We need a seat between a coil spring and the swing arm that it pushes up, in the wheel suspension of a serving robot. The arm is 4 mm sheet with a 23.4 mm hole, and the seat goes in from below. The spring is 25 mm outside, of 3.8 mm wire with closed ends, and pushes with up to 360 N.

An M6 guide bolt, fixed to the chassis, runs up through spring and hole. The arm turns about a pivot 45 mm behind the hole and 35 below the sheet's underside, by 4.6 degrees one way and 3.8 the other, so the seat shifts sideways round the bolt. The chassis comes within about 4 mm of the sheet's top. It's under the robot, where floors are mopped. Quantity: 240 a year.

The part must centre the spring on the arm and never touch the bolt. It is round throughout, so it is turned from free-cutting steel bar and zinc plated.

A 23 mm spigot locates it in the hole. The spigot is 3.5 long, so it stays below the top of the 4 mm sheet and takes none of the room under the chassis. A 29 mm flange bears on the sheet round the hole: 360 N on about 230 mm² is 1.6 MPa. Below, a recess of 25.6 mm, 3 deep, holds the spring by its outside and leaves the middle free.

The bore follows from the tilt. At 4.6 degrees the cup shifts about 3 mm. A 16 mm bore leaves 5 mm round the M6 bolt, so it stays clear at both ends of travel. The spring's end coil presses mainly under the spigot, where the metal is 5.5 thick, not on the 2 mm flange.

The part in CadQuery (millimetres):

```python
"""Spring cup."""

import cadquery as cq

STEEL_T = 4
SPRING_D = 25
CUP_D, CUP_T, CUP_RIM, CUP_SPIGOT_D, CUP_BORE = 29, 2, 3, 23, 16  # the guide bolt swings in its bore


def turned(profile):
    """A solid of revolution about z from (radius, z) corners."""
    return cq.Workplane("XZ").polyline(profile).close().revolve(360, (0, 0), (0, 1))


def cup_profile():
    """Outside and hollow as (radius, z); z = 0 bears under the swing arm."""
    spigot, low, seat = CUP_SPIGOT_D / 2, -CUP_T - CUP_RIM, SPRING_D / 2 + 0.3
    outside = [(spigot - 0.5, STEEL_T - 0.5), (spigot, STEEL_T - 1), (spigot, 0), (CUP_D / 2, 0), (CUP_D / 2, low)]
    return outside, [(seat + 0.5, low), (seat, low + 0.5), (seat, -CUP_T), (CUP_BORE / 2, -CUP_T)]


outside, hollow = cup_profile()

result = turned([*outside, *hollow, (CUP_BORE / 2, outside[0][1])])
```
